Design the panel that closes the palm side of a right-hand therapy glove. The glove's back rolls under at both sides and ends in two laps, to which the panel is sewn.

- Coordinates in mm, seen through the back: x toward the fingers, y toward the thumb.
- The little-finger lap lies along the line (2, −42) to (44, −39), the thumb lap along (14, 52) to (40, 64). Each reaches 6 mm inward from its line.
- Knuckles lie at (61, −46.5), (75, −25), (85, 0), (79.5, 26.5) and, for the thumb, (55, 66). Stay at least 10 mm away from them.
- A 19 mm wide thumb strap is sewn to the outer face. It crosses the front edge near (51, 40), heading toward (39, 36), and pulls with up to 18 N.
- It touches skin and sweat, and must give with hands 70–90 mm wide.
- Quantity: 20,000 a year.

Two straight edges follow the lap lines exactly, so the panel covers the full 6 mm of each lap for its seam. The front edge stands at x = 56 across the middle and falls back at both sides, as the outer knuckles do. The nearest knuckle, the thumb's, is 15 mm away.

The slanted edge between (56, 28) and (46, 50) still leaves about 12 mm of panel under the end of the thumb strap, enough to sew it on.

Faced neoprene, 2 mm thick, stretches with the hand and is soft against skin. The panel stays flat, without darts or folds, so one steel-rule die cuts it complete. Corners have a 3 mm radius, which leaves no sharp points to lift.

CAD program (build123d, mm):

```python
"""Palm panel."""

import math
from build123d import *

NEOPRENE_T = 2
LITTLE_SIDE, THUMB_SIDE = ((2, -42), (44, -39)), ((14, 52), (40, 64))  # lines from which the sides roll under


def spot(place, x=0, y=0, z=0):
    return (place * Pos(x, y, z)).position


def way(place, x=0, y=0, z=0):
    return spot(place, x, y, z) - spot(place)


def allowance(angle, radius, t):
    return math.radians(abs(angle)) * (radius + t / 2)


def span(face, x):
    """From where to where the face reaches across, at x."""
    ys = [v.Y for v in ShapeList(face.intersect(Edge.make_line((x, -1000), (x, 1000)))).vertices()]
    return min(ys), max(ys)


def bent_parts(blank, t, folds):
    parts = []
    for bend in folds:
        place, angle, radius, half = bend["place"], bend["angle"], bend["radius"], bend["width"] / 2
        length, centre = allowance(angle, radius, t), radius + t if angle > 0 else -radius
        between = lambda x0, x1: place * Face(Wire.make_polygon([(x0, -half), (x1, -half), (x1, half), (x0, half)]))
        turned = lambda share: place * Pos(0, 0, centre) * Rot(0, -angle * share, 0) * Pos(0, 0, -centre)
        zone = place.inverse() * blank.intersect(between(0, length)).faces()[0]
        steps = max(4, round(abs(angle) / 12))
        spans = [span(zone, min(max(length * k / steps, 0.001), length - 0.001)) for k in range(steps + 1)]
        cuts = [turned(k / steps) * Wire.make_polygon([(0, a, 0), (0, b, 0), (0, b, t), (0, a, t)]) for k, (a, b) in enumerate(spans)]
        if all(math.dist(spans[0], other) < 0.001 for other in spans):
            parts.append(Solid.revolve(Face(cuts[0]), abs(angle), Axis(spot(place, 0, 0, centre), way(place, 0, -angle))))
        else:
            parts.append(Solid.make_loft(cuts))
        beyond = blank.intersect(between(length, 2000)).faces()[0]
        parts += [turned(1) * Pos(-length, 0, 0) * place.inverse() * part for part in bent_parts(beyond, t, bend["then"])]
        blank = blank.cut(between(0, 2000)).faces()[0]
    return [Solid.extrude(blank, (0, 0, t)), *parts]


def folded(blank, t, folds=()):
    """The piece that a flat blank on z = 0 becomes."""
    first, *others = bent_parts(blank.faces()[0], t, folds)
    with BuildPart() as piece:
        add(first.fuse(*others, tol=0.01) if others else first)
    return piece.part


def pattern(points, radius=0):
    """A flat blank with straight edges; a corner (x, y, r) has a radius of its own."""
    with BuildSketch() as blank:
        corners = [p[:2] for p in points]
        area = sum(a[0] * b[1] - a[1] * b[0] for a, b in zip(corners, corners[1:] + corners[:1]))
        Polygon(*(corners if area > 0 else corners[::-1]), align=None)
        for x, y, *own in points:
            if r := own[0] if own else radius:
                fillet(blank.vertices().sort_by_distance((x, y, 0))[0], r)
    return blank.sketch


def palm_panel_blank():
    """It lies on the two laps, inside the hand"""
    return pattern([LITTLE_SIDE[0], LITTLE_SIDE[1], (56, -20), (56, 28), (46, 50), THUMB_SIDE[1], THUMB_SIDE[0], (6, 20)], 3), NEOPRENE_T, []


result = folded(*palm_panel_blank())
```
